- A four-way thumb pad for a toy's radio controller, which must never signal two opposite directions at once.
- Datum: top of the circuit board, on the pad's axis.
- Four tactile switches stand 8 mm from the axis, at right angles. Their 3.5 mm buttons have tops at 9.5 mm. Each closes at 1.6 N after 0.25 mm.
- The board has a 1.5 mm hole on the axis and is 1.6 mm thick.
- The shell above has a 25.4 mm opening, with its rim at 15.6 mm. From below it is widened to 28.4 mm, up to a ledge at 14 mm.
- A tooth in the widened part, 1.6 mm wide and in line with one of the switches, reaches in to 12.8 mm from the axis and can stop the pad from turning.
- The thumb must feel the four directions without looking.
- The pad goes in from below, before the board. 50,000 a year.

Opposite switches close together only if the whole pad sinks 0.25 mm. At nominal sizes a central pivot prevents that: its shoulder stands 0.1 mm above the board and lands before two opposite switches can close. From then on the pad can only rock on the shoulder's edge, 1.2 mm from the axis, and about 1.3 degrees closes a switch (the last 0.15 mm at 6.8 mm).

The margin against a double signal is that same 0.15 mm. The travel of such switches commonly varies by 0.1 mm, and their height and the moulding can use up the rest. So the pivot alone can't promise "never", and the designer of the controller's program is asked for the rest: it reads the four switches separately and, while two opposite ones are closed, sends neither signal. The need rests on that rule, which holds however the sizes fall, and the pad's shape stays the same.

The pivot's 1.15 mm pin enters the board's hole and keeps the pad centred. Four ribs, each 1 x 3 mm, rest on the buttons, whose own springs bring the pad back level.

The disc is 24.2 mm across. A flange of 27.2 mm keeps it under the shell's ledge, with 0.55 mm left for rocking. A notch 2.8 mm wide in the flange straddles the shell's tooth, so the pad can't turn off its switches.

On top, a cross with 7.5 mm arms is dished, from 0.3 mm proud at the middle to 0.9 mm near the ends, so the thumb finds each direction.

It is injection moulded in ABS, hollow underneath, and parted at the hidden flange.

CAD program (CadQuery, mm):

```python
"""Direction pad; z = 0 lies 3 mm above the board's top."""

import math
import cadquery as cq

FINE_DRAFT = 0.6  # ribs, bosses and bores
PAD_WALL = 1.6
CROSS_COLLAR_TOP = 12.6
CROSS_R, CROSS_TOP, CROSS_ARM, CROSS_REACH = 12.1, 13.4, 7.5, 8
CROSS_FLANGE_R = CROSS_R + 1.5
CROSS_UNDER = 9.2
PAD_BOARD_TOP = -3
TACT_H = 9.5
CROSS_PIN_D = 1.15
CROSS_FLOAT = 0.1


def lean(height, angle=FINE_DRAFT):
    return abs(height) * math.tan(math.radians(angle))


def post(d, root, tip, angle=FINE_DRAFT):
    """A drafted round along z, d across at its tip and wider at its root: a boss, or a cored hole."""
    height = tip - root
    cone = cq.Solid.makeCone(
        d / 2 + lean(height, angle), d / 2, abs(height), cq.Vector(0, 0, root), cq.Vector(0, 0, math.copysign(1, height))
    )
    return cq.Workplane(obj=cone)


def rib(width, length, root, tip):
    """A drafted block along z, width by length at its tip."""
    more = 2 * lean(tip - root)
    return (
        cq.Workplane("XY", origin=(0, 0, root))
        .rect(width + more, length + more)
        .workplane(offset=tip - root)
        .rect(width, length)
        .loft(ruled=True)
    )


TACT_TOP = PAD_BOARD_TOP + TACT_H

flange, low = CROSS_COLLAR_TOP - PAD_WALL - 0.55, CROSS_UNDER
pad = (
    cq.Workplane("XZ")
    .polyline([(0, low), (CROSS_FLANGE_R, low), (CROSS_FLANGE_R, flange), (CROSS_R, flange), (CROSS_R - 0.05, CROSS_TOP), (0, CROSS_TOP)])
    .close()
    .revolve(360, (0, 0), (0, 1))
    .faces(">Z")
    .edges()
    .fillet(0.5)
)
cross = (
    cq.Sketch()
    .rect(CROSS_ARM, 2 * CROSS_R)
    .rect(2 * CROSS_R, CROSS_ARM)
    .circle(CROSS_R - 0.3, mode="i")
    .clean()
)
pad = pad.union(cq.Workplane("XY", origin=(0, 0, CROSS_TOP - 0.6)).placeSketch(cross).extrude(1.5))
pad = pad.cut(cq.Workplane("XZ", origin=(0, 0, CROSS_TOP + 0.3 + 90)).sphere(90))

# It lies on its four pushers; at nominal sizes the pivot lands before half their travel, and so before opposite switches can close together. Hollow, pivot, pushers and keyway
pad = (
    pad.cut(post(2 * CROSS_R - 2.8, low, CROSS_TOP - 1.5))
    .union(post(2.4, CROSS_TOP - 1, PAD_BOARD_TOP + CROSS_FLOAT))
    .union(post(CROSS_PIN_D, PAD_BOARD_TOP + CROSS_FLOAT, PAD_BOARD_TOP - 1.5, angle=2))
)
pusher = rib(1, 3, CROSS_TOP - 1, TACT_TOP).translate((CROSS_REACH, 0, 0))
for angle in (0, 90, 180, 270):
    pad = pad.union(pusher.rotate((0, 0, 0), (0, 0, 1), angle))
pad = pad.cut(
    cq.Workplane("XY", origin=(0, CROSS_R + 1.6, low)).rect(2.8, 3).extrude(flange - low)
)

result = pad
```
